Last link of a robot arm, between the final joint and the tool flange; 40 a year. Datum: joint face z = 0, on the axis, in mm; angles run from x toward y.

- Joint: pilot 58 across and 3 high, eight M3 on a 65 circle, the first at 22.5°, a 3 mm dowel at radius 33.5 and -7.5°. The joint is 87 across its barrel and 85 across the rim that meets this link.
- Tool flange at z = 40: pilot 62 across and 1.5 deep, four M3 on a 69.5 circle, the first at 45°, a 3 mm dowel at radius 34.75 and 180°.
- A plastic light ring, 77.3 inside and 4.5 thick, lies round the link just under the flange and must bear no load. It is lit from inside.
- Camera bracket: flat face at x = 41, M4 at y = ±9, z = 24; a 10 mm cable hole at y = 0, z = 15.
- An M8 push button and an M8 cable port, on opposite sides at z = 18.
- A round board of 56 and its wires lie inside.

The joint peaks at 54 Nm. People touch this link.

Both ends are piloted on one axis, so I turn the housing from thick 6061-T6 tube, mill the camera's flat, drill it and paint it.

Torque hardly loads it: 54 Nm in the neck gives about 1 MPa. The screws set the walls. The neck is 77 mm outside and 62 mm inside, so its 7.5 mm wall centres on the 69.5 mm screw circle with 2.25 mm of metal on each side of an M3. At the joint end the bore stays at 58 mm for the first 10 mm, which keeps 2 mm of wall inside the joint's threads. It then opens to 62 mm for board and wires.

The neck is 5 mm high and carries the flange metal to metal, so the light ring round it stays unloaded. Four 3 mm holes through the neck let the light out.

Body diameter is 87 mm, like the joint's barrel; a 1 mm chamfer brings it flush with the joint's 85 mm rim. Button and port screw straight into the 12.5 mm wall.

CAD program (FreeCAD, mm):

```python
"""End housing."""

import math
import FreeCAD as App
import Part
from FreeCAD import Vector

PITCH = {2: 0.4, 2.5: 0.45, 3: 0.5, 4: 0.7, 5: 0.8, 6: 1, 8: 1.25, 10: 1.5}
LEAD_IN = 0.5


class SMALL:
    radius = 43.5
    pilot = 58
    screw = 3
    link_circle = 65
    link_screw = 10
    web = 4
    hub = 74
    output = 60


LINK_DOWEL = (3, 12)
LINK_DOWEL_DEEP = 4
LINK_DOWEL_ANGLE = 7.5
END_HIGH = 35
LIGHT_RING = 5
END_SCREWS = 69.5
END_BORE = 62
END_NECK = 77
LIGHT_ANGLES = (30, 150, 210, 330)
POD_IN = 41

X, Y, Z = Vector(1, 0, 0), Vector(0, 1, 0), Vector(0, 0, 1)


def polar(radius, angle):
    return radius * math.cos(math.radians(angle)), radius * math.sin(math.radians(angle))


def circle_of(d, count, start=0):
    return [polar(d / 2, start + 360 * k / count) for k in range(count)]


def on(face, level, points):
    """Mouths on the face that looks along "+z", "-x" and so on; points give the other two coordinates."""
    axis = "xyz".index(face[1])
    return [(Vector(*p[:axis], level, *p[axis:]), (X, Y, Z)[axis] * (-1 if face[0] == "+" else 1)) for p in points]


def around(radius, z, count, start=0):
    """Mouths of radial holes."""
    return [(Vector(x * radius, y * radius, z), Vector(-x, -y, 0)) for x, y in circle_of(2, count, start)]


def turned(points):
    """Revolves (radius, height) points about z."""
    corners = [Vector(r, 0, z) for r, z in points]
    face = Part.Face(Part.makePolygon(corners + corners[:1]))
    return face.revolve(Vector(0, 0, 0), Z, 360)


def bore(at, way, d, depth, kind="plain", blind=False):
    """One hole: its mouth, the way in, its size, and what is done to it."""
    points = [(0, -0.01), (d / 2, -0.01), (d / 2, depth)]
    if blind:
        # A blind thread is drilled three pitches deeper, a blind reamed hole one millimetre.
        core = (d - PITCH[d] if kind == "tap" else d - 0.2) / 2
        drill_depth = depth + (3 * PITCH[d] if kind == "tap" else 1)
        points += [(core, depth), (core, drill_depth)]
        depth = drill_depth + core / math.tan(math.radians(59))
    points.append((0, depth))
    tool = turned(points)
    tool.Placement = App.Placement(at, App.Rotation(Z, way))
    return tool


def plain(d, depth, mouths):
    return [bore(*m, d, depth) for m in mouths]


def tapped(size, depth, mouths, blind=False):
    return [bore(*m, size, depth, "tap", blind) for m in mouths]


def reamed(d, depth, mouths, blind=False):
    return [bore(*m, d, depth, "ream", blind) for m in mouths]


def chamfered(points):
    """Profile points; a third number breaks that corner by so much."""
    out = []
    for before, p, after in zip(points[-1:] + points[:-1], points, points[1:] + points[:1]):
        if len(p) == 2:
            out.append(p)
            continue
        for q in (before, after):
            share = p[2] / math.hypot(q[0] - p[0], q[1] - p[1])
            out.append((p[0] + (q[0] - p[0]) * share, p[1] + (q[1] - p[1]) * share))
    return out


def link_circle(s):
    return circle_of(s.link_circle, 8, 22.5)


def link_taps(s, mouths):
    return tapped(s.screw, s.link_screw - s.web + 1.2, mouths, True)


def dowel_spot(s, hand=1):
    """Where a dowel clocks the link on its joint; hand is -1 on a link that is turned over onto the joint, as here."""
    return polar((s.hub + s.output) / 4, hand * LINK_DOWEL_ANGLE)


def link_dowel(face, level, spot):
    return reamed(LINK_DOWEL[0], LINK_DOWEL_DEEP, on(face, level, [spot]), True)


END_TOP, END_DOWEL = END_HIGH + LIGHT_RING, (-END_SCREWS / 2, 0)
END_PROFILE = chamfered([(SMALL.pilot / 2, 0, LEAD_IN), (SMALL.radius, 0, 1), (SMALL.radius, END_HIGH, LEAD_IN), (END_NECK / 2, END_HIGH), (END_NECK / 2, END_TOP, 0.3),
                         (END_BORE / 2, END_TOP, 0.3), (END_BORE / 2, 12), (SMALL.pilot / 2, 10)])
CAMERA_FEET = [(-9, 24), (9, 24)]
CAMERA_WIRE = (0, 15)


def make_end_housing():
    """Its neck carries the tool flange inside the light ring; the light comes through four holes."""
    housing = turned(END_PROFILE)
    camera_flat = Part.makeBox(50 - POD_IN, 60, END_HIGH, Vector(POD_IN, -30, 0))
    housing = housing.cut(camera_flat)

    joint = link_taps(SMALL, on("-z", 0, link_circle(SMALL)))
    flange = tapped(3, 8.5, on("+z", END_TOP, circle_of(END_SCREWS, 4, 45)), True)
    dowels = link_dowel("-z", 0, dowel_spot(SMALL, -1)) + link_dowel("+z", END_TOP, END_DOWEL)
    light = plain(3, 8, [mouth for a in LIGHT_ANGLES for mouth in around(END_NECK / 2, END_HIGH + 2, 1, a)])
    camera = tapped(4, 13, on("+x", POD_IN, CAMERA_FEET))
    wire = plain(10, 13, on("+x", POD_IN, [CAMERA_WIRE]))
    button = tapped(8, 14, around(SMALL.radius, 18, 1, 270))
    port = tapped(8, 14, around(SMALL.radius, 18, 1, 90))
    return housing.cut(joint + flange + dowels + light + camera + wire + button + port)


result = make_end_housing()
Part.show(result)
```
